Battery packs on a field rover ride in an enclosure whose mounting plate stands upright. Each pack sticks out level from that plate, toward the door, and needs a holder.

- Pack: 76 x 56 x 135 mm, 5 mm corner radii, 0.68 kg; its plug is at the outer end.
- Fixing points, from the pack's axis: two M4 threads in the plate, 40 mm to either side across the pack's short way.
- A 20 mm wide, 1.5 mm thick strap runs over the pack's end. Its feet lie under the same two screws.
- A second pack may stand beside it, with its axis 86 mm away along the long way.
- Ruts shake it with 2 g. The enclosure warms about 15 K above the outside air in summer.
- A bare hand must draw the pack out and put it back. Fifteen are needed each year.

A deep open cup carries a pack that sticks out sideways. Its 80 mm height reaches past the pack's centre of mass, about 70 mm from the plate, so the walls bear the weight and the strap only stops the pack sliding out. Some 58 mm of pack still stands proud for the hand.

PETG stands the warmth of the box, and printing suits fifteen a year. The cup prints on its floor without supports. Play of 0.4 mm all round lets the pack slide, and a 1 mm chamfer guides it in.

Walls and floor are 3 mm. That makes the cup 82.8 mm long, which leaves 3.2 mm to a neighbour 86 mm away. Two ears, 24 mm wide and 4 mm thick, carry the 4.5 mm screw holes and give the strap's feet a flat seat. A jolt of 13 N at 70 mm is under 1 N m, which two M4 screws hold easily.

CAD program (CadQuery, mm):

```python
"""Pack cradle. Its floor bears on the upright plate at z = 0; z points level toward the door, and the pack draws out that way."""

import cadquery as cq

CLEAR = {3: 3.4, 4: 4.5, 5: 5.5, 6: 6.6, 8: 9}  # clearance holes for metric screws
PACK = (76, 56, 135)
CRADLE_H, CRADLE_WALL, CRADLE_PLAY, CRADLE_EAR, CRADLE_SCREWS = 80, 3, 0.4, 4, 80
STRAP_W = 20

long, wide = (size + 2 * CRADLE_PLAY for size in PACK[:2])
upright = (True, True, False)

ears = (
    cq.Workplane("XY")
    .box(STRAP_W + 4, CRADLE_SCREWS + 12, CRADLE_EAR, centered=upright)
    .edges("|Z")
    .fillet(4)
    .faces(">Z")
    .workplane()
    .rarray(1, CRADLE_SCREWS, 1, 2)
    .hole(CLEAR[4])
)
pocket = (
    cq.Workplane("XY", origin=(0, 0, CRADLE_WALL))
    .box(long, wide, CRADLE_H, centered=upright)
    .edges("|Z")
    .fillet(4)
)
mouth = cq.selectors.BoxSelector(
    (-long / 2 - 1, -wide / 2 - 1, CRADLE_H - 1),
    (long / 2 + 1, wide / 2 + 1, CRADLE_H + 1),
    boundingbox=True,
)

result = (
    cq.Workplane("XY")
    .box(long + 2 * CRADLE_WALL, wide + 2 * CRADLE_WALL, CRADLE_H, centered=upright)
    .edges("|Z")
    .fillet(4 + CRADLE_WALL)
    .union(ears)
    .cut(pocket)
    .faces(">Z")
    .edges(mouth)
    .chamfer(1)
)
```
